A vacuum gauge's sensing tube moves a small lever through this connecting piece. Take the upper pin as origin, with x towards the lower pin.

- Both pins have 1.5 mm shoulders, 2.6 mm heads and 1.2 mm of free length for this part.
- The lower pin is at x = 14.26 mm with the gauge at rest. It sits on a lever that swings 21°.
- The tube's end scatters from gauge to gauge. An operator must be able to change the pin distance by up to 1.5 mm with pliers, and it must stay as set.
- A screw with a 5 mm washer stands at (13.1, 6.4), level with this part, and swings away from it in use.
- This piece pushes the lever with at most 0.09 N, in dry room air.
- 30,000 are needed a year.

The load is tiny, so hand adjustment shapes this part. Between the eyes the strip rises into a loop 6 mm high with a 2 mm radius. Pliers open or close it, and soft brass keeps the new shape.

At 0.09 N the top of the loop sees 0.09 × 6 = 0.54 N·mm. Over a section modulus of 0.19 mm³ that is about 3 MPa, so the setting does not creep in use.

The loop is centred 5.8 mm from the upper eye, nearer that end, and its flank ends at 8.4 mm. The washer begins at 10.6 mm, which leaves about 2 mm before trimming.

I stamp it from 0.8 mm sheet, which floats 0.4 mm on the pins. The strip and the rims of the eyes are 1.2 mm wide, 1.5 times the thickness, so they punch cleanly. The eyes are reamed to 1.6 mm for 0.1 mm of play.

The part in build123d (millimetres):

```python
"""Link. Its loop is opened or closed with pliers, by up to 1.5 mm, to take up the tube's scatter and trim the linearity."""

from math import cos, radians, sin
from build123d import *

BLOCK_W = 10
TUBE_R = 36
TUBE_ARC = 245
TUBE_TIP = 3.5
LUG_EYE = 5.5
MODULE = 0.3
PINION_TEETH = 12
SECTOR_TEETH = 150
MOVEMENT_ANGLE = -18
TAIL_R = 6.6
TAIL_CRANK = 11
SLIDER_L = 6.5
LINK_T, LINK_W, LINK_END, LINK_EYE, LOOP_R, LOOP_H, BLEND_R = 0.8, 1.2, 4, 1.6, 2, 6, 1
LOOP_AT = 5.8  # from the lug's eye, so that the loop clears the span washer at every setting
SCALE_ARC = 270
REST_ANGLE = 130


def polar(r, angle):
    return Vector(r * cos(radians(angle)), r * sin(radians(angle)))


RATIO = SECTOR_TEETH / PINION_TEETH
ARBOR_AT = Vector(MODULE * (PINION_TEETH + SECTOR_TEETH) / 2, 0)
SWEEP = REST_ANGLE + SCALE_ARC / 2  # one bar gives the whole scale arc; the pin holds the pointer for the first 1.9 kPa
SWING = SWEEP / RATIO
COIL_CENTRE = Vector(-BLOCK_W / 2, 0)
TIP_ANGLE = 270 - TUBE_ARC
TIP = COIL_CENTRE + polar(TUBE_R, TIP_ANGLE) + polar(TUBE_TIP, TIP_ANGLE - 90)
EYE = TIP + polar(LUG_EYE, TIP_ANGLE - 90)
ARBOR = polar(ARBOR_AT.X, MOVEMENT_ANGLE)
SECTOR_ANGLE = MOVEMENT_ANGLE + SWING / 2
TAIL_ANGLE = SECTOR_ANGLE + TAIL_CRANK
TAIL_PIN, TAIL_SCREW = (ARBOR + polar(r, TAIL_ANGLE) for r in (TAIL_R, TAIL_R + SLIDER_L))
LINK_L = (TAIL_PIN - EYE).length

left, right = LOOP_AT - LOOP_R, LOOP_AT + LOOP_R
with BuildPart() as link:
    with BuildSketch() as outline:
        with BuildLine():
            for eye, x in ((0, left), (LINK_L, right)):
                FilletPolyline((eye, 0), (x, 0), (x, LOOP_H - LOOP_R), radius=LINK_W)
            CenterArc((LOOP_AT, LOOP_H - LOOP_R), LOOP_R, 0, 180)
        trace(line_width=LINK_W)
        with Locations((0, 0), (LINK_L, 0)):
            Circle(LINK_END / 2)
        fillet([v for v in outline.vertices() if 0 < min(v.X, LINK_L - v.X) < LINK_END / 2], BLEND_R)
    extrude(amount=LINK_T, dir=(0, 0, 1))
    with Locations((0, 0), (LINK_L, 0)):
        Hole(LINK_EYE / 2)

result = link.part
```
